- Holds a gas detector in front of a robot's flameproof nose, which may not be drilled.
- Datum: robot's centreline and floor.
- Nose: six welded M6 bosses, 24 mm high, at x = ±128 and heights 124, 208 and 292. Screws are M6 × 20.
- Above, a flange overhangs the nose from 344 up.
- Below, nothing may hang under 90, for ramps.
- Detector: 1.6 kg, lugs 8 thick at x = ±48, height 218, with M5 × 16 screws.
- Behind it lies a trim plate, 108 wide, from 174 to 334 high and 3 thick. Four M5 × 8 screws hold it at x = ±39, heights 184 and 321.
- Once the plate is on, the 24 mm behind it is too tight for a hand to hold nuts.
- Rain, shaking, light bumps.
- 60 a year.

With no nuts behind, the plate itself must hold the threads. Both kinds of M5 screw arrive with 5 mm to spare past what they clamp, so 6.35 mm plate gives them full thread and hides their tips. The detector's 1.6 kg asks for far less.

S235 is laser-cut to a plain rectangle, drilled, tapped, tumbled and, against the rain, painted black with its threads plugged. It is 280 mm wide, which leaves 12 mm outside the boss screws, and runs from 105 to 338 high: 15 above the ramp limit and 6 below the flange. It backs the whole trim plate.

Six 6.6 mm holes match the bosses and give the M6 screws some play for weld error; 13.6 mm of each screw enters its boss. Six M5 threads take detector and trim, so either can be changed while the plate stays on.

The part in FreeCAD (millimetres):

```python
"""Front plate, lying flat: x runs from the robot's centreline, y is the height above the floor, and z = 0 is the back, which meets the bosses."""

import FreeCAD as App
import Part
from FreeCAD import Vector

TRAY = 6.35
CLEAR = {3: 3.4, 4: 4.5, 5: 5.5, 6: 6.6, 8: 9, 10: 11, 12: 13.5}  # ISO 273 medium
FRONT_PLATE_W, FRONT_PLATE_Z = 280, (105, 338)
FRONT_SCREWS = [(x, z) for x in (-128, 128) for z in (124, 208, 292)]
DETECTOR_PLATE_SCREWS = [(x, z) for x in (-39, 39) for z in (184, 321)]
DETECTOR_SCREWS = [(-48, 218), (48, 218)]


def drilled(d, depth):
    """Cutter of a plain hole, downward from the origin."""
    return Part.makeCylinder(d / 2, depth + 2, Vector(0, 0, -depth - 1))


def cut(piece, cutter, places, z=0):
    """Takes the cutter from the piece, at places on the plane z."""
    return piece.cut([cutter.translated(Vector(x, y, z)) for x, y in places])


part = Part.makeBox(FRONT_PLATE_W, FRONT_PLATE_Z[1] - FRONT_PLATE_Z[0], TRAY,
                    Vector(-FRONT_PLATE_W / 2, FRONT_PLATE_Z[0], 0))
part = part.makeFillet(5, [e for e in part.Edges if e.BoundBox.ZLength > TRAY / 2])
part = cut(part, drilled(CLEAR[6], TRAY), FRONT_SCREWS, TRAY)
part = cut(part, drilled(5, TRAY), DETECTOR_PLATE_SCREWS + DETECTOR_SCREWS, TRAY)

result = part
Part.show(result)
```
